A servo's rear pivot is plastic with a shallow socket, and a ball bearing has to be mounted on its end. The piece wanted here joins the two.

- Pivot: socket 6 mm in diameter and 1.6 mm deep, then an M2.5 thread 6.9 mm long on the same axis.
- Bearing: 6 x 12 x 4 mm. The inner ring is 7.6 mm across at its face and rests on the pivot's end. The outer ring and the shields turn and must not be touched.
- An M2.5 x 12 screw with a 4.7 mm head clamps everything from outside.
- Load: 5 N radial, swinging through 110 degrees.
- It must not rust outdoors, and it must come off with a screwdriver.
- 400 a year.

The screw must clamp the bearing's inner ring and not bottom in the socket. The bush therefore enters the pivot by 1.2 mm of the 1.6, runs 4 mm through the bearing and ends in a flange that presses on the ring. The flange is 7.4 mm across, inside the ring's 7.6, so it stays off the shield. At 0.5 mm thick it brings the length to 5.7 mm, and the 12 mm screw still has 5.9 mm of thread in the pivot.

The 0.4 mm left under the spigot allows for the bearing's width. A bearing of normal class may be 0.12 mm narrower than its 4 mm, which still leaves 0.28 mm. A spigot of 1.5 mm would then bottom 0.02 mm before the flange reaches the ring, which would stay loose.

Journal and spigot are one diameter, 5.98 mm, which slides into both bearing and socket, with a 0.3 mm chamfer to lead in. The 2.7 mm bore clears the screw and leaves a wall of 1.6 mm.

I turn it from 303 stainless, with journal, shoulder and bore in one chucking so that they run true, and face the flange in a second.

The part in FreeCAD (millimetres):

```python
"""Idler bush. Carries the idler bearing on the servo's rear pivot, and clamps its inner ring."""

import FreeCAD as App
import Part
from FreeCAD import Vector

IDLER_BORE = 6
IDLER_W = 4
IDLER_RING_D = 7.4
IDLER_SPIGOT = 1.2
BUSH_FLANGE_T = 0.5
CLEAR = {2: 2.2, 2.5: 2.7, 3: 3.3}
BUSH_L = IDLER_SPIGOT + IDLER_W
BUSH_PROFILE = [(IDLER_BORE / 2 - 0.31, 0), (IDLER_BORE / 2 - 0.01, 0.3), (IDLER_BORE / 2 - 0.01, BUSH_L), (IDLER_RING_D / 2, BUSH_L), (IDLER_RING_D / 2, BUSH_L + BUSH_FLANGE_T)]

points = [(CLEAR[2.5] / 2, 0), *BUSH_PROFILE, (CLEAR[2.5] / 2, BUSH_L + BUSH_FLANGE_T)]
profile = Part.makePolygon([Vector(x, 0, z) for x, z in points + points[:1]])
bush = Part.Face(profile).revolve(Vector(0, 0, 0), Vector(0, 0, 1), 360)

result = bush
Part.show(result)
```
